- One pinion is to serve three equal servo motors in a robot's wrist drive.
- Motor shaft: 16 mm, ending 22 mm from its shoulder, with a 5 × 5 × 18 key and an M5 end thread.
- Two motors drive 50-tooth gears of module 2 at 70 mm between axes; those teeth lie from about 15 to 46 mm from the shoulder.
- The third drives a 30-tooth gear of module 2 at 50 mm, with teeth from 16 to 30 mm.
- It goes in with its motor through a 70 mm bore.
- Peak 13 N m, up to 4,000 rpm, in grease; backlash about 0.08 mm.
- Tooth flanks can be hobbed here, not ground.
- 1,200 a year.

Both centre distances give the same count: 2 × 70 / 2 − 50 = 20 and 2 × 50 / 2 − 30 = 20. One part can therefore fit all three motors, which makes one batch of 1,200.

The teeth run from 15 to 29 mm. They cover 13 of the 14 mm of the narrow gear and lie within the wide ones, to a fraction of a millimetre. The tip circle is 44 mm, so it passes the bore easily.

A 28 mm hub fills the space to the shoulder and leaves 3.7 mm over the keyway. The far end is sunk by 6.5 mm, which hides a 1.5 mm washer and the 5 mm head of an M5 screw. The sink's floor lies half a millimetre beyond the shaft, so the screw clamps the pinion.

Peak tooth force is 13.1 / 0.02 = 655 N.

The steel is 42CrMo4, heat-treated as bar. The teeth are hobbed last, on the ground bore, so no quench can distort them.

The part in CadQuery (millimetres):

```python
"""Wrist pinion."""

import math
import cadquery as cq

MODULE = 2
PINION_TEETH = 20
FIRST, LAST = 15, 29                            # the teeth, along z
BORE = 16
HUB_D = 28
SUNK, SINK_D = 6.5, 23                          # the far end is sunk for a washer
CHAMFER = 0.5
KEY_W, KEY_WAY = 5, 2.3                         # a parallel key to DIN 6885: its width, and the depth of the hub's keyway
THINNED = 0.02                                  # each gear, in modules: 0.08 of backlash a mesh


def polar(r, angle):
    return r * math.cos(math.radians(angle)), r * math.sin(math.radians(angle))


def flank(module, teeth):
    """(radius, half the tooth's angle in degrees) up a 20 degree involute, from the root to past the tip."""
    pitch = module * teeth / 2
    base, root, tip = pitch * math.cos(math.radians(20)), pitch - 1.25 * module, pitch + 1.05 * module

    def involute(r):
        a = math.acos(min(base / r, 1))
        return math.tan(a) - a

    return [
        (r, math.degrees((math.pi / 2 - THINNED) * module / (2 * pitch) + involute(pitch) - involute(r)))
        for r in (root + (tip - root) * k / 5 for k in range(6))
    ]


def gap(left, right):
    """One tooth space, from the points of its two flanks."""
    crown = tuple((a + b) / 2 * 1.012 for a, b in zip(left[-1], right[-1]))
    return (
        cq.Workplane("XY", origin=(0, 0, FIRST))
        .moveTo(*left[0])
        .spline(left[1:], includeCurrent=True)
        .threePointArc(crown, right[-1])
        .spline(right[-2::-1], includeCurrent=True)
        .close()
        .extrude(LAST - FIRST)
    )


tip = MODULE * (PINION_TEETH + 2)
blank = (
    cq.Workplane("XZ")
    .polyline([
        (BORE / 2, CHAMFER),
        (BORE / 2 + CHAMFER, 0),
        (HUB_D / 2, 0),
        (HUB_D / 2, FIRST),
        (tip / 2, FIRST),
        (tip / 2, LAST),
        (SINK_D / 2, LAST),
        (SINK_D / 2, LAST - SUNK),
        (BORE / 2, LAST - SUNK),
    ])
    .close()
    .revolve(360, (0, 0), (0, 1))
)

side, step = flank(MODULE, PINION_TEETH), 360 / PINION_TEETH
space = gap([polar(r, half) for r, half in side], [polar(r, step - half) for r, half in side])
spaces = cq.Workplane("XY").polarArray(0, 0, 360, PINION_TEETH).eachpoint(space.val())

keyway = cq.Workplane("XY").box(BORE / 2 + KEY_WAY, KEY_W, LAST, centered=(False, True, False))

result = blank.cut(spaces).cut(keyway)
```
